A toy robot's base needs a front cover that looks like two feet and hides a gearbox. 200,000 a year.

Datum: x from the middle, f forward from the screw line, z from the ground; mm.

- Two 2.2 x 6.5 tapping screws come up at x ±18.3, f 0, through a 1.5 floor whose seats end at z 8.5.
- Gearbox, x ±11.7: front at f -1 up to z 23.5, f -7.2 up to z 30, then sloping back to f -9.6 at z 37 and straight up to z 46.6. Low down, a screwed lug on each side reaches x ±18.6 and f -5.7; its screw head ends at z 15.4.
- Motor leads pass inside, reaching f 4.5 at z 14.
- Floor tray top: z 6.5. Side cheeks: x ±25.9 at the nearest.
- Toes start at f 6.8, x ±11 to ±25, up to z 13. A bridge between them tops out at z 12.2.
- Standing legs leave x ±12 free between them. Folded, they lie over x ±12 to ±26, with undersides from z 31.8 (f -11) to z 29.9 (f 7).
- Between them, a part comes down to z 20 at f 10 and z 16 at f 22.
- Indoor use, drops, no leg load.

The cover carries nothing, so it is a 1.5 mm shell shaped by what moves around it. ABS takes the drops, and injection moulding forms the foot detail at no extra step.

It is two blocks in one. A low one, 51.2 mm wide, makes the feet and stays under the folded legs. A narrow one, 22.2 mm wide, rises between the standing legs to z 44.3 and hides most of the gearbox's front. The back is open, so the mould draws forward and the walls taper that way. Inside, a stepped room leaves 0.3 mm in front of the gearbox and about 0.4 mm beside it.

The screws enter from below, across the draw. Their 1.8 mm pilots therefore sit in posts that grow from the front wall, and the mould needs a slide for them. The posts end just above the screw seats.

Ankle pads, shoe caps, the instep ridge and the chains of seven links are moulded on, with sides tapering forward so that they release.

The part in CadQuery (millimetres):

```python
"""Foot cover. Forward is -y here, and the screw line (f 0) lies at y = -67.2; x and z are the brief's."""

from math import atan2, cos, hypot, radians, sin, tan
import cadquery as cq

WALL = 1.5
CORE_DRAFT = 0.6
GAP = 0.2
SCREW_L = 6.5
PILOT_D = 1.8
BOSS_D = 4.6
LEAD_IN = 0.3
LIFT_X = 11.7
CASE_WALL = 1.3
FOOT_SCREW = (18.3, -67.2)
CUP_Z = (7, 8.5)
FOOT_SIDE = [(-56, 6.5), (-73.8, 6.7), (-70, 22, 1), (-68.5, 23.8, 1), (-63.5, 26, 1), (-60.5, 30, 1), (-56, 30.4)]
INSTEP_SIDE = [(-56, 12.2), (-80.5, 12.5), (-76.4, 18.8, 9), (-71.5, 24, 6), (-62.6, 30.6, 2), (-61, 34.5, 1), (-59.5, 44, 1), (-56, 44.3)]
CASE_ROOM = [(-50, 5), (-66.5, 5.1), (-66.5, 23.8), (-60.3, 24), (-60.3, 30.5), (-57.9, 37), (-57.9, 50), (-50, 50)]
FOOT_X, INSTEP_X = 25.6, 11.1
ANKLE_PAD = [(12.6, -61, 29.9), (24.2, -61, 29.9), (12.6, -63.2, 29.7), (24.2, -63.2, 29.7), (12.6, -65.2, 25.6), (24.2, -65.2, 25.6)]
ANKLE_CHEVRON = [(15.8, -63.9, 29.4), (21, -63.9, 29.4), (18.4, -65.3, 26.6)]
SHOE_PAD, SHOE_PAD_Y = [(12.8, 21), (23.8, 21), (23.8, 15, 4.6), (12.8, 15, 4.6)], (-69.6, -72.8)
SHOE_CAP = [(13.8, -69, 24), (22.8, -69, 24), (13.8, -70.4, 23.6), (22.8, -70.4, 23.6), (13.8, -71.4, 21.2), (22.8, -71.4, 21.2)]
INSTEP_RIDGE = [(6, -72.4, 23.7), (6, -73.5, 23.2), (6, -74, 22)]
CHAIN, CHAIN_X, CHAIN_LINK = [(-64.6, 29.2), (-66.8, 27.5), (-69, 25.9), (-71.2, 24.1), (-73.2, 22.1), (-75.1, 20.1), (-76.9, 17.9)], (6.6, 9), (1.3, 1, 0.9)  # y and z of each link; x of both strands; width, length, height
SCREW_DEPTH = SCREW_L - WALL + 0.8  # a pilot hole under a wall


def turning(points):
    """1 if the outline runs anticlockwise, else -1."""
    return 1 if sum(a[0] * b[1] - a[1] * b[0] for a, b in zip(points, points[1:] + points[:1])) > 0 else -1


def inset(points, by):
    """The outline with its sides moved inward, each by its own distance."""
    sense, normals, moved = turning(points), [], []
    for p, q in zip(points, points[1:] + points[:1]):
        du, dv = q[0] - p[0], q[1] - p[1]
        normals.append((-sense * dv / hypot(du, dv), sense * du / hypot(du, dv)))
    for k, corner in enumerate(points):
        (au, av), (bu, bv) = normals[k - 1], normals[k]
        bend = au * bv - av * bu
        du = (by[k - 1] * bv - by[k] * av) / bend
        dv = (by[k] * au - by[k - 1] * bu) / bend
        radius = corner[2] if len(corner) > 2 else 0
        if radius:
            radius = max(radius - by[k] * (1 if bend * sense > 0 else -1), 0.3)
        moved.append((corner[0] + du, corner[1] + dv, radius))
    return moved


def outline(plane, points):
    """An outline that starts at a sharp corner, with its other corners rounded."""
    profile = plane.moveTo(*points[0][:2])
    for k, point in enumerate(points[1:], 1):
        radius = point[2] if len(point) > 2 else 0
        if not radius:
            profile = profile.lineTo(*point[:2])
            continue
        corner = cq.Vector(*point[:2])
        back = cq.Vector(*points[k - 1][:2]) - corner
        on = cq.Vector(*points[(k + 1) % len(points)][:2]) - corner
        half = back.getAngle(on) / 2
        leg = min(radius / tan(half), 0.49 * back.Length, 0.49 * on.Length)
        start = corner + back.normalized() * leg
        crown = corner + (back.normalized() + on.normalized()).normalized() * (leg * (1 - sin(half)) / cos(half))
        end = corner + on.normalized() * leg
        profile = profile.lineTo(start.x, start.y).threePointArc((crown.x, crown.y), (end.x, end.y))
    return profile.close()


def across(side, half, start):
    """A side outline drawn across x, narrowing forward from its half width at the start."""
    width = cq.Workplane("XZ", origin=(0, start, 30)).rect(2 * half, 60).extrude(start + 90, taper=CORE_DRAFT)
    return outline(cq.Workplane("YZ", origin=(-30, 0, 0)), side).extrude(60).intersect(width)


def block(corners):
    """The faceted block that spans these corners."""
    points, faces = [cq.Vector(*p) for p in corners], {}
    for i, a in enumerate(points):
        for j, b in enumerate(points[:i]):
            for c in points[:j]:
                normal = (b - a).cross(c - a)
                if normal.Length < 1e-6:
                    continue
                normal = normal.normalized()
                heights = [(p - a).dot(normal) for p in points]
                if min(heights) < -1e-6 and max(heights) > 1e-6:
                    continue
                flat = tuple(k for k, height in enumerate(heights) if abs(height) < 1e-6)
                if flat in faces:
                    continue
                centre = (a + b + c) * (1 / 3)
                u = (a - centre).normalized()
                v = normal.cross(u)
                rim = sorted((points[k] for k in flat), key=lambda p: atan2((p - centre).dot(v), (p - centre).dot(u)))
                faces[flat] = cq.Face.makeFromWires(cq.Wire.makePolygon(rim, close=True))
    return cq.Solid.makeSolid(cq.Shell.makeShell(list(faces.values())))


def skirted(corners, level, draft=2):
    """The block between a plate's corners and its outline carried back to a level, spreading by the draft."""
    rim = [(x, z) for x, _, z in corners]
    if len(rim) > 3:
        xs, zs = zip(*rim)
        rim = [(min(xs), min(zs)), (max(xs), min(zs)), (max(xs), max(zs)), (min(xs), max(zs))]
    spread = max(abs(level - p[1]) for p in corners) * tan(radians(draft))
    return block([*corners, *((u, level, v) for u, v, _ in inset(rim, [-spread] * len(rim)))])


def make_foot_cover():
    back, (x, y) = FOOT_SIDE[0][0], FOOT_SCREW
    blocks = ((FOOT_SIDE, FOOT_X), (INSTEP_SIDE, INSTEP_X))
    cover = across(FOOT_SIDE, FOOT_X, back).union(across(INSTEP_SIDE, INSTEP_X, back))

    # pads and chain links, on both sides
    details = [skirted(plate, plate[0][1] + 2.5) for plate in (ANKLE_PAD, ANKLE_CHEVRON, SHOE_CAP)]
    shoe_pad = outline(cq.Workplane("XZ", origin=(0, SHOE_PAD_Y[0], 0)), SHOE_PAD)
    details.append(shoe_pad.extrude(SHOE_PAD_Y[0] - SHOE_PAD_Y[1], taper=8).val())
    width, length, height = CHAIN_LINK
    for x_ in CHAIN_X:
        for y_, z in CHAIN:
            link = [(x_ + s * width / 2, y_ - height + t * length / 2, z + t * length / 2) for s in (1, -1) for t in (1, -1)]
            details.append(skirted(link, link[0][1] + 2.2))
    for detail in details:
        cover = cover.union(cq.Workplane(obj=detail)).union(cq.Workplane(obj=detail.mirror("YZ")))
    ridge = INSTEP_RIDGE + [(-px, py, pz) for px, py, pz in INSTEP_RIDGE]
    cover = cover.union(cq.Workplane(obj=skirted(ridge, INSTEP_RIDGE[0][1] + 1.8)))

    # screw posts, widest at the front
    post_l = y + BOSS_D / 2 + 80
    spread = 2 * post_l * tan(radians(CORE_DRAFT))
    post_z = (CUP_Z[1] + 0.05, CUP_Z[1] + SCREW_DEPTH + 1)
    posts = (
        cq.Workplane("ZX", origin=(0, -80, 0))
        .pushPoints([(sum(post_z) / 2, x), (sum(post_z) / 2, -x)])
        .rect(post_z[1] - post_z[0] + spread, BOSS_D - 2 * GAP + spread)
        .extrude(post_l, taper=CORE_DRAFT)
    )

    # the hollow, and the room for the case
    for (side, half), sole in zip(blocks, (-WALL, CASE_WALL)):
        walls = [sole, *[WALL] * (len(side) - 2), -WALL]
        cover = cover.cut(across(inset(side, walls), half - WALL, back + 2).cut(posts))
    cover = cover.cut(across(CASE_ROOM, LIFT_X + 0.5, -50))

    # holes for self-tapping screws
    mouth, depth = CUP_Z[1] - 0.02, SCREW_DEPTH + 0.02
    radius, lead_l = PILOT_D / 2, LEAD_IN * 1.2
    for x_ in (x, -x):
        place, up = cq.Vector(x_, y, mouth), cq.Vector(0, 0, 1)
        cover = cover.cut(cq.Solid.makeCone(radius, radius - depth * tan(radians(CORE_DRAFT)), depth, place, up))
        cover = cover.cut(cq.Solid.makeCone(radius + LEAD_IN, radius + LEAD_IN - lead_l, lead_l, place, up))
    return cover


result = make_foot_cover()
```
